Design the lid of a slide-in drone battery, with the catch that keeps the 22 g pack in the aircraft. Datum: middle of the case's closed front edge; y runs to the rear, z toward the lid.

- Case: 28 x 69.5 mm outside, walls 0.9, rim at z 11.1. Its sides have windows 4 mm wide at y 20.5 and 66, with upper edges at z 5.1. Its rear wall is cut down to z 8.5 within x ±8.9.
- Charger board: top at z 3.2, on 1.5 mm pegs at (±10, 14.5) that stand 0.6 through it. It must be held down.
- USB socket: below z 6.3 at x −6, in a notch 8.2 wide, open to the rim.
- Cell: y 23 to 63, top at z 8.9.
- Aircraft floor: 1.1 thick, against z 12. A pocket for the catch runs from y 61.5 to 65.75 within x ±9; the floor is also open within x ±5.5 from y 57.5 rearward. Three gaps, each 6.5 mm long, cross it over the pack's full width, centred at y 9.5, 27 and 48 with the pack home; the lid's front edge must slide over them without catching.

One finger must free the pack and draw it out. Dust, no rain. 300,000 a year.

Closing the case and latching the pack can be one ABS moulding, because the catch only needs to bend 1.1 mm.

The catch is a tongue cut free on three sides, 17 mm wide, 1.7 mm thick and 23.5 mm long. Two barbs, 1.1 mm high, drop through the aircraft's floor. Freeing them strains the root by 3 x 1.7 x 1.1 / (2 x 19.5²) = 0.7%, which ABS takes again and again. A ribbed pad between the barbs is pressed, and a lip behind it pulls the pack out. The pad is cored from inside to avoid a thick lump.

Four hooks reach down to the case's windows and bite 0.45 mm. Ribs run from the tongue's root to the front hooks and carry its bending there. Two posts end 0.05 mm above the charger board and hold it on its pegs, and a small wall fills the notch over the USB socket.

CAD program (build123d, mm):

```python
"""Battery lid."""

import math
from build123d import *

WALL = 1.0
DRAFT = 1.0
PLAY = 0.1  # between mouldings that only meet
PACK_W = 28
PACK_L = 69.5
PACK_H = 12
PACK_WALL = 0.9
HOOK_YS, HOOK_W, HOOK_L, HOOK_BITE = (20.5, 66), 3.6, 7.4, 0.45
LATCH_ROOT = 46
LATCH_W = 17
LATCH_T = 1.7
BARB_Y, BARB_W, BARB_L, BARB_H = 65.5, 2.5, 3.5, 1.1  # two barbs catch in the tunnel's floor, and let go at about 4.5 N
GRIP_Y, GRIP_W, GRIP_H, LIP_T, LIP_H = 59, 10, 2.2, 1.4, 5.2  # the finger presses the ribbed pad and draws the pack out by its lip
LID_RIBS, LID_RIB_H = (2.7, 8), 1.5
CHARGER_SIZE = (25, 17, 0.8)
CHARGER_Z = 2.4
CHARGER_PEGS, PEG_HOLE = [(-10, 14.5), (10, 14.5)], 1.6
USB_X = -6
ON_BASE = (Align.CENTER, Align.CENTER, Align.MIN)


def tan(degrees):
    return math.tan(math.radians(degrees))


def paired(*places):
    """Each place on both sides of the middle."""
    return [(s * p[0], *p[1:]) for p in places for s in (-1, 1)]


def rectangle(x0, x1, y0, y1, r=0):
    return [(x0, y0, r), (x1, y0, r), (x1, y1, r), (x0, y1, r)]


def outline(corners, z=0, inset=0):
    """A face at height z through corners (x, y, radius), moved in by inset."""
    if sum(a[0] * b[1] - a[1] * b[0] for a, b in zip(corners, corners[1:] + corners[:1])) < 0:
        corners = corners[::-1]
    points, edges, ends = [Vector(c[0], c[1], z) for c in corners], [], []
    for k, corner in enumerate(corners):
        a, b = (points[k] - points[k - 1]).normalized(), (points[(k + 1) % len(points)] - points[k]).normalized()
        turn, inward = math.atan2(a.cross(b).Z, a.dot(b)), Vector(0, 0, 1).cross(a + b).normalized()
        tip, way = points[k] + inward * (inset / math.cos(turn / 2)), math.copysign(1, turn)
        r = max(corner[2] - way * inset, 0.2) if len(corner) > 2 and corner[2] else 0
        run = r * math.tan(abs(turn) / 2)
        ends.append((tip - a * run, tip + inward * (way * r * (1 / math.cos(turn / 2) - 1)), tip + b * run) if r else (tip,))
    for here, following in zip(ends, ends[1:] + ends[:1]):
        edges += [Edge.make_three_point_arc(*here)] if len(here) > 1 else []
        edges.append(Edge.make_line(here[-1], following[0]))
    return Face(Wire(edges))


def prism(corners, root, tip, inset=0, draft=DRAFT, to=None, on=Plane.XY, mode=Mode.ADD):
    """A pad or pocket with that outline at height root; toward tip it narrows by the draft, or changes to the outline to."""
    faces = [outline(corners, root, inset), outline(to, tip, inset) if to else outline(corners, tip, inset + abs(tip - root) * tan(draft))]
    return loft([on.location * face for face in faces], ruled=True, mode=mode)


def boss(places, d, root, tip, draft=DRAFT / 2, mode=Mode.ADD):
    """Round posts or holes, d across at height root, that narrow by the draft toward tip."""
    radii = [d / 2, d / 2 - abs(tip - root) * tan(draft)]
    with Locations(*[(x, y, min(root, tip)) for x, y in places]):
        if draft:
            Cone(*(radii if tip > root else radii[::-1]), abs(tip - root), align=ON_BASE, mode=mode)
        else:
            Cylinder(d / 2, abs(tip - root), align=ON_BASE, mode=mode)


def bore(places, d, mouth, floor, draft=0):
    boss(places, d, mouth, floor, draft, Mode.SUBTRACT)


def block(x0, x1, y0, y1, z0, z1, mode=Mode.ADD):
    with Locations(((x0 + x1) / 2, (y0 + y1) / 2, (z0 + z1) / 2)):
        Box(abs(x1 - x0), abs(y1 - y0), abs(z1 - z0), mode=mode)


def across(profile, width, mode=Mode.ADD):
    """Extrudes a profile of (x, z) points to both sides."""
    return extrude(Face(Wire.make_polygon([(x, 0, z) for x, z in profile])), width / 2, both=True, mode=mode)


PACK = rectangle(-PACK_W / 2, PACK_W / 2, 0, PACK_L, 1.2)
LID_Z, LATCH_Z = PACK_H - PACK_WALL, PACK_H - LATCH_T
CHARGER_TOP = CHARGER_Z + CHARGER_SIZE[2]
USB_W = 8.2
USB_Z1 = CHARGER_TOP + 3.1
PACK_INSIDE = PACK_W / 2 - PACK_WALL
HOOK_ROOT_X, HOOK_Z = PACK_INSIDE - 0.22, LID_Z - HOOK_L + 1.4  # a hook's outer face at its root, and the face with which it holds

half, inside, grip = LATCH_W / 2, PACK_INSIDE - 0.15, GRIP_W / 2
lengthwise = Plane((0, 0, 0), x_dir=(0, 1, 0), z_dir=(1, 0, 0))  # sketches are (y, z), heights are x
with BuildPart() as lid:
    prism(PACK, LID_Z, PACK_H)
    split(bisect_by=Plane((0, 0.45, PACK_H), z_dir=(0, 1, -1)))  # the chamfered nose rides over the gaps in the tunnel's floor
    # the latch's tongue, the bar at its root, and ribs that carry its moment to the front hooks
    block(-half, half, LATCH_ROOT, PACK_L, LATCH_Z, LID_Z)
    block(0.5 - inside, inside - 0.5, LATCH_ROOT - 5, LATCH_ROOT, LATCH_Z, LID_Z)
    for x, y in paired(*[(x, HOOK_YS[0]) for x in LID_RIBS]):
        block(x - PACK_WALL / 2, x + PACK_WALL / 2, y, LATCH_ROOT - 1, LID_Z - LID_RIB_H, LID_Z)
    barb = [(BARB_Y - BARB_L, PACK_H), (BARB_Y, PACK_H), (BARB_Y, PACK_H + BARB_H), (BARB_Y - 0.7, PACK_H + BARB_H)]
    for s in (-1, 1):
        block(s * half, s * (half + 1), LATCH_ROOT, PACK_L, LID_Z, PACK_H, Mode.SUBTRACT)
        prism(barb, s * (half - BARB_W), s * half, draft=0, on=lengthwise)
        for y in HOOK_YS:
            block(s * HOOK_ROOT_X, s * PACK_W / 2, y - HOOK_W / 2 - 0.1, y + HOOK_W / 2 + 0.1, LID_Z, PACK_H, Mode.SUBTRACT)
            hook = [(HOOK_ROOT_X - 1, LID_Z), (HOOK_ROOT_X, LID_Z), (inside, HOOK_Z), (PACK_INSIDE + HOOK_BITE, HOOK_Z),
                    (PACK_INSIDE + HOOK_BITE, HOOK_Z - 0.3), (inside - 0.1, LID_Z - HOOK_L), (inside - 0.95, LID_Z - HOOK_L)]
            add(Pos(0, y, 0) * across([(s * x, z) for x, z in hook], HOOK_W, Mode.PRIVATE))
    boss(CHARGER_PEGS, 3.4, LID_Z + 0.1, CHARGER_TOP + 0.05)
    bore(CHARGER_PEGS, PEG_HOLE, CHARGER_TOP, LID_Z - 1, DRAFT / 2)
    prism(rectangle(USB_X - USB_W / 2 + PLAY, USB_X + USB_W / 2 - PLAY, 0.1, 0.2 + PACK_WALL), LID_Z + 0.1, USB_Z1, draft=DRAFT / 2)  # shuts the socket's notch
    # finger pad, cored from inside, with its ribs and its lip
    prism(rectangle(-grip, grip, GRIP_Y, PACK_L - 0.05, 0.6), PACK_H, PACK_H + GRIP_H)
    prism(rectangle(0.1 - grip, grip - 0.1, PACK_L - 0.15 - LIP_T, PACK_L - 0.15, 0.5), PACK_H + GRIP_H, PACK_H + LIP_H)
    for k in range(4):
        block(0.8 - grip, grip - 0.8, GRIP_Y + 0.5 + 1.9 * k, GRIP_Y + 1.4 + 1.9 * k, PACK_H + GRIP_H, PACK_H + GRIP_H + 0.4)
    prism(rectangle(1.2 - grip, grip - 1.2, GRIP_Y + 1.2, PACK_L - LIP_T - 0.2, 0.5), LATCH_Z, PACK_H + GRIP_H - WALL, mode=Mode.SUBTRACT)

result = lid.part
```
